We need the housing for a wheel bearing on a rail cart, 480 a year. The bearing is 130 mm across and 31 mm wide, greased through its outer ring.

From the bearing's centre: a flat pad on the frame lies 102 mm above and another 102 mm behind, each with a shim pack of 2 mm, adjustable from 0 to 4. Two M16 threads in the upper pad are 124 mm ahead of the centre; two M16 bolts come through 20 mm holes in the rear pad 68 mm below it. Both pairs are 23 mm either side of mid-width. Half the upper pads carry a lengthwise tongue, 15.8 mm wide, 6 mm high and 230 mm long, with 1 mm chamfers; the others are plain. Covers with 130 mm spigots close both sides, each on four M8 bolts on a 152 mm circle, faces 80 mm apart.

Load: 18.3 kN upward and 7.8 kN sideways. Shocks, grit. Stay within 120 mm below the centre.

The wheel load presses the box against the upper pad, so the bolts only hold it there. An angle-shaped body suits that: flat faces 100 mm above and behind the bore, and a 25 mm foot reaching forward to the front bolts. Ductile iron stands shocks, and sand casting gives this form at 480 a year. It parts at mid-width, with 1° draft and 3 mm stock on machined faces. The bore needs a core 124 mm across, which the program doesn't draw; without it, about 8 kg of iron would have to be bored out of each box.

The wall is 25 mm round the bore and 35 mm toward the pads. The foot's holes are 20 mm, so the M16 bolts float while shims are set; the heel has blind M16 threads 29 mm deep. A 16 mm slot, 7 mm deep, takes the tongue. It is cut in every box, so one casting serves both kinds of pad. The side force puts about 11 MPa on the tongue's flank, or 34 MPa with a full 4 mm shim pack.

A grease way enters from the front, level with the bearing's groove. Three countersunk holes clamp the casting for milling.

The part in CadQuery (millimetres):

```python
"""Bearing box."""

import cadquery as cq

BEARING_D = 130
LEAD_IN = 1
BOX_W, BOX_R, BOX_FACE, BOX_TOE, BOX_FOOT = 80, 90, 100, 150, 25
BOX_STOCK, BOX_DRAFT, BOX_CORNER, BOX_FILLET = 3, 1, 30, 10
FOOT_BOLT_AT, HEEL_BOLT_AT, BOLT_SPREAD = -124, -68, 23
HEEL_THREAD, HEEL_DRILL, NIPPLE_THREAD = 29, 36, 10
CLAMP_HOLES, CLAMP_SINK_D, CLAMP_SINK = [(78, 78), (-84, 80), (86, -42)], 14, 10  # they hold the casting on the mill
PAD_SHIM, FLOAT_HOLE = 2, 20  # shim packs of 0 to 4 above and behind each box level and square its wheel; the M16 bolts float as far
TONGUE_W = 16
TONGUE_H = 4 + PAD_SHIM
COVER_PCD = 152
COVER_THREAD = 18
COVER_DRILL = 23
CLEAR = {4: 4.5, 5: 5.5, 6: 6.6, 8: 9, 12: 13.5, 16: 17.5}  # clearance holes
PITCH = {4: 0.7, 5: 0.8, 6: 1, 8: 1.25, 10: 1.5, 12: 1.75, 16: 2, 20: 2.5}
SIDES = (-1, 1)


def tapped(points, size, thread, drill):
    """Blind tapped holes that run down from the points of a workplane."""
    threads = points.circle(size / 2).extrude(-thread)
    drills = points.circle((size - PITCH[size]) / 2).extrude(-drill)
    return threads.union(drills)


def bearing_box_casting():
    """The raw casting, parted on z = 0, drawn solid where a core forms the bore; X runs to the rear, toward the cart's middle, Y up."""
    face, foot = BOX_FACE + BOX_STOCK, BOX_FACE - BOX_FOOT - BOX_STOCK
    toe_r = BOX_FILLET / 2
    return (
        cq.Workplane("XY")
        .moveTo(0, -BOX_R)
        .lineTo(face - BOX_FILLET, -BOX_R)
        .tangentArcPoint((face, BOX_FILLET - BOX_R), relative=False)
        .lineTo(face, face - BOX_CORNER)
        .tangentArcPoint((face - BOX_CORNER, face), relative=False)
        .lineTo(toe_r - BOX_TOE, face)
        .tangentArcPoint((-BOX_TOE, face - toe_r), relative=False)
        .lineTo(-BOX_TOE, foot + toe_r)
        .tangentArcPoint((toe_r - BOX_TOE, foot), relative=False)
        .lineTo(-BOX_R - BOX_FILLET, foot)
        .tangentArcPoint((-BOX_R, foot - BOX_FILLET), relative=False)
        .lineTo(-BOX_R, 0)
        .tangentArcPoint((0, -BOX_R), relative=False)
        .close()
        .extrude(BOX_W / 2 + BOX_STOCK, taper=BOX_DRAFT)
        .mirror("XY", union=True)
    )


FOOT_SEAT_AT = (-BOX_R - BOX_FILLET - 2, BOX_FACE - BOX_FOOT - BOX_FILLET)  # centre of the round end of the milled bolt seat

half, r = BOX_W / 2, BEARING_D / 2

milled = (
    cq.Workplane("XY")
    .box(BOX_FACE + 2 * BOX_TOE, BOX_FACE + 2 * BOX_R, BOX_W)
    .translate((BOX_FACE / 2 - BOX_TOE, BOX_FACE / 2 - BOX_R, 0))
)
bore = (
    cq.Workplane("XZ")
    .polyline([(0, -half), (r + LEAD_IN, -half), (r, LEAD_IN - half), (r, half - LEAD_IN), (r + LEAD_IN, half), (0, half)])
    .close()
    .revolve(360, (0, 0), (0, 1))
)
foot_seat = (
    cq.Workplane("XY", origin=(-BOX_TOE, FOOT_SEAT_AT[1], 0))
    .slot2D(2 * (FOOT_SEAT_AT[0] + BOX_TOE) + 2 * BOX_FILLET, 2 * BOX_FILLET)
    .extrude(half, both=True)
)
tongue_slot = (
    cq.Workplane("XY")
    .box(4 * BOX_TOE, TONGUE_H + 1, TONGUE_W)
    .translate((0, BOX_FACE - (TONGUE_H + 1) / 2, 0))
)
foot_bolts = (
    cq.Workplane("XZ", origin=(0, BOX_FACE, 0))
    .pushPoints([(FOOT_BOLT_AT, s * BOLT_SPREAD) for s in SIDES])
    .circle(FLOAT_HOLE / 2)
    .extrude(BOX_FOOT)
)
heel_bolts = tapped(
    cq.Workplane("YZ", origin=(BOX_FACE, 0, 0)).pushPoints([(HEEL_BOLT_AT, s * BOLT_SPREAD) for s in SIDES]),
    16, HEEL_THREAD, HEEL_DRILL,
)

piece = (
    bearing_box_casting()
    .intersect(milled)
    .cut(bore)
    .cut(foot_seat)
    .cut(tongue_slot)
    .cut(foot_bolts)
    .cut(heel_bolts)
)

# cover screws and clamp holes, from both ends
for plane, clamps in (("XY", CLAMP_HOLES), ("YX", [(y, x) for x, y in CLAMP_HOLES])):
    end = cq.Workplane(plane).workplane(offset=half)
    sink = cq.Workplane(plane).workplane(offset=half - CLAMP_SINK)
    piece = (
        piece.cut(tapped(end.polarArray(COVER_PCD / 2, 45, 360, 4), 8, COVER_THREAD, COVER_DRILL))
        .copyWorkplane(end)
        .pushPoints(clamps)
        .hole(CLAMP_SINK_D, CLAMP_SINK)
        .copyWorkplane(sink)
        .pushPoints(clamps)
        .cskHole(CLEAR[8], CLAMP_SINK_D, 118)
    )

# grease way, M8 x 1
piece = (
    piece.copyWorkplane(cq.Workplane("ZY", origin=(-BOX_R - 1, 0, 0)))
    .pushPoints([(0, 0)])
    .hole(8, NIPPLE_THREAD + 1)
    .pushPoints([(0, 0)])
    .hole(7, BOX_R)
)

result = piece
```
